A 28 mm trailing supply cable enters a control pan under a cart's deck, and a snag may pull along it with 500 N. This part must take that pull before it reaches the pan. It hangs from the deck's flat underside, 75 mm in front of the pan's wall. The cable runs square to that wall, with its axis 85 mm below the deck. It is gripped by an M40 strain-relief gland whose body and nut are 46 mm across flats and whose thread is 15 mm long; the nut is 6 mm thick. Below the deck there are 254 mm to the rail heads, of which the lowest 20 must stay free for debris. One per cart, 20 a year.

A single hanging plate is enough, laser-cut from S235 and welded to the deck along its top edge. The pull bends it most at that weld: 500 N x 85 mm = 42,500 N mm. A plate 80 mm wide and 7.94 mm thick has 841 mm³ there, so the stress is 51 MPa without a rib or a fold.

The 40.5 mm hole for the gland leaves 19.7 mm of steel at each side and, with the plate 125 mm deep, the same below. The nut, about 53 mm across corners, seats fully on it. The gland's 15 mm thread passes the plate and leaves 7 mm for the 6 mm nut. The lower corners have a 25 mm radius and the cut edges are dressed before painting, so nothing sharp faces the loose cable.

The model, in build123d:

```python
"""Cable bracket. y points up from the height of the cart's axles, so the deck's underside is at y = UNDER; z = 0 is the face toward the pan."""

from build123d import *

T2 = 1.9
T8 = 7.94
SHIM_T = T2
REDUCER_H = 80
DRIVE_PLATE_T = 12.6
BEAM_H = 60
BEAM_RISE = REDUCER_H + SHIM_T + DRIVE_PLATE_T
UNDER = BEAM_RISE + BEAM_H  # from the axles up to the deck's underside
LIGHT_R = 25
LOWER_BOX = (360, 280, 130)
GLAND_Z = 45
SUPPLY_HOLE = 40.5
BRACKET_W = 80
BRACKET_H = 125
GLAND_RISE = UNDER - LOWER_BOX[2] + GLAND_Z

with BuildPart() as part:
    with BuildSketch():
        with Locations((0, UNDER)):
            Rectangle(BRACKET_W, BRACKET_H, align=(Align.CENTER, Align.MAX))
    extrude(amount=T8)
    fillet(part.edges().filter_by(Axis.Z).group_by(Axis.Y)[0], LIGHT_R)
    with Locations((0, GLAND_RISE)):
        Hole(SUPPLY_HOLE / 2)

result = part.part
```
